- Half of the raised floor in a cell-culture cabinet; gas flows beneath it. Two identical halves, one turned round, make the floor: 160 a year.
- Datum: centre of the whole floor, in mm.
- Six posts carry each half, at x 40, 280, 520 and y ±195. Each is 20 across, with a peg 8 across and 4 high on top.
- Side wall at x 567, baffle 229 behind the centre, front pane 261 ahead of it. Gas must rise between floor and pane.
- At one side wall an airlock door hangs 5 mm above the floor and reaches 18 mm in from the wall. At the other a fixed strip sits 7 mm above the floor and reaches 3 mm in.
- A shelf for up to 80 N is screwed to the baffle and stands on the floor, with two brackets on each half. Their feet reach from the baffle to 108 behind the centre.
- A loose hatch, 200 × 180, lies at the centre, half in each panel, on four posts of its own.
- It lifts out for cleaning through a front opening 1066 × 540.
- Load up to 250 N, including a 15 kg instrument.
- 37 °C, damp; the top is wiped with detergent or dilute bleach.

A floor in one piece would be 1133 mm long and the opening is 1066, so it is split in the middle. Each half is 566 × 456 mm. Its outer end lies about 34 mm behind the edge of the opening, and has only 5 mm free above it under the airlock door, or 7 mm under the strip at the other wall, so it can't go straight up and out. With the shelf and the hatch out, the half away from the door is lifted off its 4 mm pegs, tipped up at its inner end and slid over the other until it clears the edge. The second half then lifts off its pegs, slides inward and follows.

Six blind pockets in the underside, 9 mm across and 5 deep, drop over the 8 × 4 mm pegs. The clearance lets the panel rest on the posts' shoulders and come off freely. Three millimetres of sheet remain above each pocket, so the pockets don't break the wiped surface.

Routed 8 mm acrylic is strong enough. Front and rear posts are 390 mm apart, and beside the hatch 465 mm of width is left. With 250 N at mid-span the stress is 250 × 390 / 4 / (465 × 8² / 6) = 4.9 MPa. The shelf's feet stand within 87 mm of the rear posts, so its 80 N add at most 80 × 87 / 2 / (465 × 8² / 6) = 0.7 MPa. Together that is 5.6 MPa, low for acrylic.

The front edge stops about 33 mm short of the pane, which leaves the slot for the rising gas. The hatch has 1 mm of play all round, so it lifts out freely.

The part in build123d (millimetres):

```python
"""Floor panel."""

from build123d import *

WIDTH = 1154
WALL = 10
INSIDE = WIDTH / 2 - WALL
FLOOR_T = 8
FLOOR_D = 456
PEG_POCKET = (9, 5)
PANEL_POSTS = [(x, y) for x in (40, 280, 520) for y in (-195, 195)]
FLOOR_HATCH = (200, 180)
CUT = Mode.SUBTRACT


def span(x0, x1, y0, y1, radius=0, mode=Mode.ADD):
    with Locations(((x0 + x1) / 2, (y0 + y1) / 2)):
        if radius:
            RectangleRounded(x1 - x0, y1 - y0, radius, mode=mode)
        else:
            Rectangle(x1 - x0, y1 - y0, mode=mode)


def windows(points, size, radius=5):
    with Locations(*points):
        RectangleRounded(*size, radius, mode=CUT)


def peg(d, z0, z1, at=((0, 0),), mode=Mode.ADD):
    with Locations(*[(x, y, (z0 + z1) / 2) for x, y in at]):
        Cylinder(d / 2, z1 - z0, mode=mode)


with BuildPart() as panel:
    with BuildSketch():
        span(0.5, INSIDE - 0.5, -FLOOR_D / 2, FLOOR_D / 2, 3)
        windows([(0, 0)], [s + 2 for s in FLOOR_HATCH], 6)
    extrude(amount=FLOOR_T)
    peg(PEG_POCKET[0], 0, PEG_POCKET[1], PANEL_POSTS, CUT)

result = panel.part
```
